Three cable connectors inside a robot's elbow need a fixed home, so that a fitter can part them and take a drive belt out past them. Coordinates are y and z from the axis of the barrel they sit in.

Two bosses in the barrel wall offer M4 threads at (43, 0) and (37.2, 21.5), in one plane square to the axis. The connector housings snap into openings 21 by 8 mm by their ears, in sheet of about 1.5 mm, and need 13 mm from one to the next. They should lie on the axis, where the cables arrive. Everything goes in and out through a round mouth 100 mm across. Pulling a plug takes up to 40 N. It's dry in there. 300 arms a year, one in each.

The housings set the thickness at 1.5 mm, so this is a flat laser-cut piece of DC01, zinc-plated.

Three openings stand one above another on the axis at 13 pitch, which leaves 5 mm bars between them. Round them the plate is 30 by 42. From there it runs on as an arm that reaches sideways to both bosses, with a 4.5 mm hole for each screw.

The plate hangs from one side, so a pull bends it at the nearer screw. There the arm is about 41 wide, less the hole: 40 × 37 / 13.8 = 107 MPa. It gives a little but does not stay bent.

All corners lie within 50 mm of the axis and are rounded to 3, so the plate passes the mouth square on. With the plugs parted and two screws out, it comes away and lets the belt past.

The model, in CadQuery:

```python
"""Plug plate."""

import math

import cadquery as cq

CLEARANCE = {3: 3.4, 4: 4.5, 5: 5.5, 6: 6.6, 8: 9, 10: 11, 16: 18}
PLUG_PLATE, PLUG_PLATE_THICK = [(-15, -21), (15, -21), (49, -7), (48, 13), (39, 30), (15, 21), (-15, 21)], 1.5  # y, z
PLUG_PLATE_RADIUS, PLUG_CUTOUT, PLUG_PITCH = 43, (21, 8), 13  # the ears of the housings snap into the cut-outs

PLUG_PLATE_SCREWS = [
    (-PLUG_PLATE_RADIUS * math.sin(math.radians(turn)), PLUG_PLATE_RADIUS * math.cos(math.radians(turn)))
    for turn in (-60, -90)
]

plate = (
    cq.Workplane("XY")
    .polyline(PLUG_PLATE)
    .close()
    .extrude(PLUG_PLATE_THICK)
    .edges("|Z")
    .fillet(3)
    .faces(">Z")
    .workplane(origin=(0, 0, 0))
    .rarray(1, PLUG_PITCH, 1, 3)
    .rect(*PLUG_CUTOUT)
    .cutThruAll()
    .faces(">Z")
    .workplane(origin=(0, 0, 0))
    .pushPoints(PLUG_PLATE_SCREWS)
    .hole(CLEARANCE[4])
)

result = plate
```
